Please draw the carrier for the optical read head of a scanning table. The head reads a glass scale on a stone rib beside the table, and position has to repeat within ±0.1 µm.

Datum: the lower left edge of the table's aluminium keel, at mid length. Measure inward from the keel's side and up from its underside.

The head is 36 long, 13.5 high and 14.5 deep, and weighs 12 g. Its back belongs in the plane of the keel's side, its centre 8 up; that leaves the 2 mm reading gap. Two M3 screws, 24 apart along the travel, come through it and reach 6 beyond its back.

A slot in the keel gives room there: 7.5 deep, 44 long, 16 high. The keel's floor is 5 thick and has two 5 mm holes for M4 screws, 32 inward and 24 apart, reached from above only. Below the keel 60 mm is free.

At assembly the head must shift by 0.5 and turn slightly, then stay put. Acceleration 8 m/s². Twelve a year.

The head sits at the keel's side, but its screws can only be reached 32 mm further in. An angle bridges that: a foot of 40 × 40 × 7 under the keel, and an upright 7 thick that rises 15 into the slot.

The M4 threads are in the foot, so screws from above pull it flat against the keel's underside. Their 5 mm holes leave 0.5 all round, which is the adjustment asked for. The upright keeps pace with it: 0.5 free behind, 2 at each end and 1 above.

Load doesn't decide anything, since 0.012 × 8 = 0.1 N. What counts is that nothing creeps after alignment, so the carrier is one solid piece without a separate adjusting joint. The upright's 7 mm takes the full 6 mm of the M3 screws.

It is milled from 6061 aluminium, which grows at the same rate as the keel.

The part in CadQuery (millimetres):

```python
"""Head carrier. From the keel's lower left edge. It shifts and turns under its screws, which are reached from above, to align the read head."""

import cadquery as cq

KEEL_X = 104
KEEL_Z = -17
HEAD_SCREWS = (-12, 12)
Y_HEAD_Z = -9
CARRIER_L = 40
CARRIER_H = 14
CARRIER_T = 7
CARRIER_FOOT = 40
CARRIER_SCREWS = [(-72, y) for y in HEAD_SCREWS]  # x from the table's middle, where the keel's left side lies at -KEEL_X


def threaded(plane, points, m, depth):
    """Threads that run through, or into a drilling; they are drawn plain, whatever their pitch."""
    return cq.Workplane(plane).pushPoints(points).circle(m / 2).extrude(depth)


t, head = CARRIER_T, Y_HEAD_Z - KEEL_Z
carrier = (
    cq.Workplane("XZ")
    .polyline([(0, -t), (CARRIER_FOOT, -t), (CARRIER_FOOT, 0), (t, 0), (t, head + CARRIER_H / 2), (0, head + CARRIER_H / 2)])
    .close()
    .extrude(CARRIER_L / 2, both=True)
    .cut(threaded("XY", [(x + KEEL_X, y) for x, y in CARRIER_SCREWS], 4, -t))
    .cut(threaded("YZ", [(y, head) for y in HEAD_SCREWS], 3, t))
)

result = carrier
```
